Two joints of a robot arm are each held by eight M8 screws, class 12.9, on a circle of 42 mm. They clamp an aluminium casting to a gear's steel output. Each screw pulls with about 27 kN, and the joint must carry up to 176 N m by friction alone, reversing all day.

The casting yields at 165 MPa, and the screw heads are only 13 mm wide over 9 mm holes. Something has to go between heads and casting so that the aluminium doesn't sink and the preload stays.

The seat in the casting is flat, 58 mm across and sunk in a well. In its middle one of the castings has a grease plug with a 10 mm head, which must stay reachable. Oily surroundings, indoors. 2,000 pieces a year, two in each arm.

Under a bare head the pressure would be 27,000 N on 69 mm², about 390 MPa, more than twice what the casting bears. Loose washers can't be wider than 16 mm, since the screws are only 16 mm apart on the 42 mm circle, and they would still press with 27,000 / 137 = 197 MPa. So one ring goes under all eight.

It has an outside of 57 mm, which drops into the 58 mm seat, and a bore of 26 mm, which leaves the grease plug free. Less its eight 9 mm holes it covers 1,512 mm², so the average pressure is 8 x 27,000 / 1,512 = 143 MPa, below the yield of 165.

C45 is hard enough for the heads. At 3 mm thick the ring spreads their load and is still a plain laser-cut blank. It needs no machining, only tumbling to take off the burr and blackening against rust.

The part in build123d (millimetres):

```python
"""Large pressure ring."""

from typing import NamedTuple
from build123d import *

def bolt_circle(place, d, count, start=0):
    return [place * Rot(0, 0, start + 360 * k / count) * Pos(d / 2, 0) for k in range(count)]


class Gear(NamedTuple):
    """A strain wave unit with its crossed roller bearing. z = 0 is its mounting face, the output looks along +z."""
    flange: float
    flange_t: float
    body: float
    length: float
    boss: float
    pilot: float
    circle: float
    bolts: int
    bolt: int
    out_circle: float
    out_bolt: int
    cup: float
    cup_depth: float
    bore: float
    o_ring: float
    grams: float


CLEAR = {3: 3.4, 4: 4.5, 5: 5.5, 6: 6.6, 8: 9, 10: 11}
GEAR25W = Gear(130, 38, 110, 46, 92, 84, 120, 12, 5, 42, 8, 62, 28, 20, 90, 3900)
GEAR25 = Gear(107, 10, 86, 46, 67, 67, 96, 8, 5, 42, 8, 62, 28, 20, 82, 1500)
GEAR20 = Gear(93, 10, 72, 38, 56, 56, 82, 6, 5, 32, 6, 51, 24, 14, 64, 980)
GEAR17 = Gear(79, 8, 63, 37, 50, 48, 71, 6, 4, 38, 4, 43, 24, 15, 55, 680)
OUT_BOLTS = 8
PRESSURE_RINGS = {GEAR25W: (26, 57, 3), GEAR25: (26, 57, 3), GEAR20: (16, 47, 3), GEAR17: (27, 48, 2)}  # the steel ring under an output's screws: bore, outside, thickness


def output_bolts(place, gear):
    return bolt_circle(place, gear.out_circle, OUT_BOLTS, 22.5)


gear = GEAR25

bore, outside, thick = PRESSURE_RINGS[gear]
with BuildPart() as piece:
    with BuildSketch():
        Circle(outside / 2)
        Circle(bore / 2, mode=Mode.SUBTRACT)
        with Locations(*output_bolts(Location(), gear)):
            Circle(CLEAR[gear.out_bolt] / 2, mode=Mode.SUBTRACT)
    extrude(amount=thick)

result = piece.part
```
